Where a humanoid robot's neck rises out of its collar, a trim ring hides the collar's raw upper edge; this part is one half of it. The edge is a level oval, 90 mm wide and 76 deep outside, with a 2.5 mm wall of painted nylon. The head's lower rim, 97 mm wide inside, hangs 20 mm above it, turns by 80 degrees each way and nods by 30. The trim is fitted when head and cables are already in place, and carries no load but a touch of the hand. Two halves go on each robot, 100 a year.

Since the head is already on, a closed ring couldn't be slipped over it. I split the ring down the middle, and each half is pushed in from its side and bonded to the collar. Each half stops 0.15 mm short of the centre, which leaves a fine, even seam of 0.3 mm.

The ring's section is the same at front and back, so a half turned round fits the other side, and one part does for both.

It is 14 mm high and ends 6 mm under the head's rim; at 94 mm across, it lets the rim swing down round it when the head nods. At its foot it stands 1 mm outside the collar and covers the edge; it swells slightly above that and draws in again at the top, so it reads as a bead. The 3 mm wall rests on about 2 mm of the collar's edge, enough for the adhesive.

Sintered PA12 takes paint well, and a hundred small curved pieces don't justify a mould.

The part in FreeCAD (millimetres):

```python
"""Neck ring half. One half, on the +x side. Heights count from the robot's waist centre: the collar's upper edge is at z = 492."""

import math
import FreeCAD as App
import Part
from FreeCAD import Vector

NECK_RING_ROWS = [(492, 46, -39, 39, 2.1), (498, 47, -40, 40, 2.1), (506, 45, -39, 39, 2.1)]


def polar(radius, angle):
    return radius * math.cos(math.radians(angle)), radius * math.sin(math.radians(angle))


def circle_of(count, diameter, start=None):
    """Points on a bolt circle; the first lies half a pitch off the x axis unless start is given."""
    return tuple(polar(diameter / 2, (180 / count if start is None else start) + k * 360 / count) for k in range(count))


def even(rows, count):
    """Rows at even steps, on curves that pass through the given ones and never overshoot them."""
    steps = [math.hypot(b[0] - a[0], max(abs(v - u) for u, v in zip(a[1:4], b[1:4]))) for a, b in zip(rows, rows[1:])]
    rates = [[(v - u) / h for u, v in zip(a, b)] for a, b, h in zip(rows, rows[1:], steps)]
    slopes = [rates[0], *([2 * p * q / (p + q) if p * q > 0 else 0 for p, q in zip(a, b)] for a, b in zip(rates, rates[1:])), rates[-1]]
    out = []
    for i in range(count):
        s, k = i * sum(steps) / (count - 1), 0
        while k < len(steps) - 1 and s > steps[k]:
            s, k = s - steps[k], k + 1
        t, h = s / steps[k], steps[k]
        out.append([(1 + 2 * t) * (1 - t) ** 2 * a + t * (1 - t) ** 2 * h * p + t * t * (3 - 2 * t) * b + t * t * (t - 1) * h * q for a, b, p, q in zip(rows[k], rows[k + 1], slopes[k], slopes[k + 1])])
    return out


def oval(rows, wall=0.0):
    """A rounded skin through level superellipses. With wall, the room inside: open below and above."""
    rows, sections = even(rows, 18), []
    for k, (z, half, y0, y1, power) in enumerate(rows):
        a, b = rows[max(k - 1, 0)], rows[min(k + 1, len(rows) - 1)]
        lean = math.atan2(b[2] - a[2], b[0] - a[0])
        z -= 0.3 * bool(wall) * ((k == 0) - (k == len(rows) - 1))
        half, y0, y1 = half - wall, y0 + wall / math.cos(lean), y1 - wall
        points = []
        for u, v in circle_of(28, 2, 77):
            reach = (abs(u) ** power + abs(v) ** power) ** (-1 / power)
            points.append(Vector(half * u * reach, (y0 + y1) / 2 + (y1 - y0) / 2 * v * reach, z))
        curve = Part.BSplineCurve()
        curve.interpolate(Points=points, PeriodicFlag=True, Parameters=list(range(29)))
        sections.append(Part.Wire([curve.toShape()]))
    return Part.makeLoft(sections, True, False, False, 8)


half = oval(NECK_RING_ROWS)
half = half.cut(oval(NECK_RING_ROWS, 3))
half = half.common(Part.makeBox(60 - 0.15, 120, 40, Vector(0.15, -60, 480)))

result = half
Part.show(result)
```
